Please design the pinion that drives a 630 kg carriage along a hardened rack of module 4, 20°, 39 mm wide.

It sits on a gearbox shaft 40 mm in diameter and 38 mm long, with a 60 mm shoulder behind and a seat for a 12 x 8 x 32 key. A wall lies 40 mm from the shoulder. The drive gives 223 N m continuously, 540 N m at peak, and up to 437 rpm. The carriage needs 3.7 kN continuously and 2.36 m/s. The gearbox is placed to suit your diameter, and slides a little to set the mesh. A felt wheel on the same teeth keeps them greased.

The drive reverses all day, so nothing may work loose on the shaft. We can hob and harden, but not finish teeth after hardening. 150 a year.

Force and speed pull the diameter opposite ways. For 3.7 kN from 223 N m the pitch radius can be 60 mm at most; for 2.36 m/s at 437 rpm it must be at least 52 mm. Thirty teeth of module 4 give 60 mm and run at 376 rpm, so the motor keeps some speed in hand.

The face is 38 mm, the whole length of the seat. At the 9 kN peak the tooth root sees about 9,000 / (37 x 4 x 0.36) = 169 MPa, which is modest for carburised 16MnCr5.

A reversing drive would hammer a loose key. The bore is therefore ground 0.04 mm under the shaft and the pinion shrunk on. That presses with about 89 MPa and holds roughly 1,000 N m by friction, with the key as a back-up.

The blank is turned, hobbed and broached, then carburised. Barrel-polishing smooths the flanks, but the distortion of hardening stays in them.

The model, in build123d:

```python
"""Rail pinion."""

import math
from typing import NamedTuple
from build123d import *

CUT = Mode.SUBTRACT
TAP_DRILL = {3: 2.5, 4: 3.3, 5: 4.2, 6: 5, 8: 6.8, 10: 8.5, 12: 10.2, 16: 14, 20: 17.5}
SHRINK_FIT = {18: 0.016, 30: 0.03, 50: 0.04, 100: 0.06}  # up to a diameter, its interference; a gear goes on at 170 C, on the bench, and a motor's is drawn home by the shaft's centre thread
SNUG = 0.02  # a keyed bore that goes on cold is this much over its shaft
LEAD_IN = 0.5


class Holes(NamedTuple):
    """Like holes, sunk into a face against its normal."""
    face: Plane
    spots: list
    d: float
    depth: float
    tap: int = 0
    tap_depth: float = 0
    sink_d: float = 0
    sink: float = 0
    reamed: bool = False
    pitch: float = 0
    countersink: float = 0


class Key(NamedTuple):
    """DIN 6885 A: width, height, length, depth in the shaft, depth in the hub."""
    w: float
    h: float
    length: float
    seat: float
    way: float


class Spur(NamedTuple):
    """Teeth from z = 0 to face; a motor's pinion has a hub below them. cold: it slides on, and isn't shrunk."""
    module: float
    teeth: int
    face: float
    bore: float
    key: Key
    hub_d: float = 0
    hub: float = 0
    cold: bool = False

    @property
    def set_at(self):
        return self.hub and SET_SCREW_AT - self.hub


def interference(d):
    return next(tight for up_to, tight in SHRINK_FIT.items() if d <= up_to)


def ground_bore(gear):
    return gear.bore + SNUG if gear.cold else gear.bore - interference(gear.bore)


def polar(r, angle, about=(0, 0)):
    return about[0] + r * math.cos(math.radians(angle)), about[1] + r * math.sin(math.radians(angle))


def oblong(x0, y0, x1, y1, r=0):
    return [(x0, y0, r), (x1, y0, r), (x1, y1, r), (x0, y1, r)]


KEY_12 = Key(12, 8, 32, 5, 3.3)
RAIL_PINION = Spur(4, 30, 38, 40, KEY_12)
SET_SCREW, SET_SCREW_AT = (5, 8), 4.5  # from a hub's end
BACKLASH = 0.06  # of the module


def corners(points):
    """Each corner (x, y, radius) of a closed outline as its arc: start, middle, end and radius, negative for a right turn."""
    arcs = []
    for before, (x, y, *r), after in zip(points[-1:] + points[:-1], points, points[1:] + points[:1]):
        at, r = Vector(x, y), r[0] if r else 0
        back, on = (Vector(*before[:2]) - at).normalized(), (Vector(*after[:2]) - at).normalized()
        half = math.radians(back.get_angle(on)) / 2
        ends = (at + back * (r / math.tan(half)), at + (back + on).normalized() * (r / math.sin(half) - r), at + on * (r / math.tan(half))) if r else (at,) * 3
        arcs.append((*((p.X, p.Y) for p in ends), math.copysign(r, on.cross(back).Z)))
    return arcs


def sketch(points):
    arcs = corners(points)
    with BuildSketch() as drawn:
        with BuildLine():
            for (start, middle, end, r), following in zip(arcs, arcs[1:] + arcs[:1]):
                if r:
                    ThreePointArc(start, middle, end)
                if math.dist(end, following[0]) > 1e-6:
                    Line(end, following[0])
        make_face()
    return drawn.sketch.face()


def prism(plane, points, z0, z1, mode=Mode.ADD):
    extrude(plane.offset(z0) * sketch(points), amount=z1 - z0, dir=plane.z_dir, mode=mode)


def turned(profile, plane=Plane.XY, mode=Mode.ADD):
    """Revolves a half section of (radius, height) corners about the plane's normal."""
    revolve(Plane(plane.origin, plane.x_dir, -plane.y_dir) * sketch(profile), Axis(plane.origin, plane.z_dir), mode=mode)


def drill(*rows):
    for row in rows:
        r = row.d / 2
        wide, deep = (row.tap / 2, row.tap_depth) if row.tap else (row.sink_d / 2, row.sink) if row.sink else (r, 0)
        mouth = [(r, -deep), (wide, -deep)] if deep else []
        if row.countersink:
            wide, mouth = row.countersink / 2, [(r, r - row.countersink / 2)]
        with BuildPart() as cutter:
            turned([(0, -row.depth - r * math.tan(math.radians(20))), (r, -row.depth), *mouth, (wide, 0), (0, 0)])
        with Locations(row.face), Locations(*row.spots):
            add(cutter.part, mode=CUT)


def from_behind(spots):
    return [(x, -y) for x, y in spots]


def broken(profile, size=LEAD_IN):
    """A counter-clockwise half section with its square outer corners chamfered."""
    out = []
    for before, at, after in zip(profile[-1:] + profile[:-1], profile, profile[1:] + profile[:1]):
        back, on = ((Vector(*p) - Vector(*at)).normalized() for p in (before, after))
        sharp = at[0] > 0 and on.cross(back).Z > 0.999 and abs(back.X * back.Y) < 1e-6
        out += [(at[0] + way.X * size, at[1] + way.Y * size) for way in (back, on)] if sharp else [at]
    return out


def keyway(gear, z0, z1):
    prism(Plane.XY, oblong(0, -gear.key.w / 2, gear.bore / 2 + gear.key.way, gear.key.w / 2), z0, z1, CUT)


def set_screw_hole(gear):
    m, wall = SET_SCREW[0], (gear.hub_d - gear.bore) / 2
    return Holes(Plane((0, gear.hub_d / 2, gear.set_at), (1, 0, 0), (0, 1, 0)), [(0, 0)], TAP_DRILL[m], wall + 4, m, wall + 2)


def spur_blank(gear):
    tip, bore = gear.module * (gear.teeth / 2 + 1), ground_bore(gear) / 2
    hub = [(gear.hub_d / 2, -gear.hub), (gear.hub_d / 2, 0)] if gear.hub else []
    return broken([(bore, -gear.hub), *hub, (tip, 0), (tip, gear.face), (bore, gear.face)])


def half_tooth(module, teeth, r):
    """Half the angle that a 20 degree involute tooth takes up at radius r, in degrees."""
    involute = lambda a: math.tan(a) - a
    pressure = math.acos(min(1, module * teeth / 2 * math.cos(math.radians(20)) / r))
    return math.degrees((math.pi / 2 - BACKLASH / 2) / teeth + involute(math.radians(20)) - involute(pressure))


def tooth_gap(gear):
    pitch = gear.module * gear.teeth / 2
    root, past = pitch - 1.25 * gear.module, pitch + 1.1 * gear.module
    foot = max(root, pitch * math.cos(math.radians(20)))
    flank = [polar(r, half_tooth(gear.module, gear.teeth, r) - 180 / gear.teeth) for r in (foot + (past - foot) * f for f in (0, 0.1, 0.3, 0.6, 1))]
    heel = [polar(root, half_tooth(gear.module, gear.teeth, root) - 180 / gear.teeth)] if foot > root else []
    with BuildSketch(mode=Mode.PRIVATE) as gap:
        with BuildLine():
            Spline(flank)
            Spline(from_behind(flank))
            Polyline(flank[0], *heel, *from_behind(heel + flank[:1]))
            Polyline(flank[-1], (past + gear.module, 0), *from_behind(flank[-1:]))
        make_face()
    return gap.sketch.face()


def tooth_gaps(gear, z0, z1):
    with BuildSketch(Plane.XY.offset(z0), mode=Mode.PRIVATE) as gaps, PolarLocations(0, gear.teeth, 180 / gear.teeth):
        add(tooth_gap(gear))
    extrude(gaps.sketch, amount=z1 - z0, dir=(0, 0, 1), mode=CUT)


gear = RAIL_PINION

with BuildPart() as wheel:
    turned(spur_blank(gear))
    tooth_gaps(gear, 0, gear.face)
    if gear.key:
        keyway(gear, -gear.hub, gear.face)
    if gear.set_at:
        drill(set_screw_hole(gear))

result = wheel.part
```
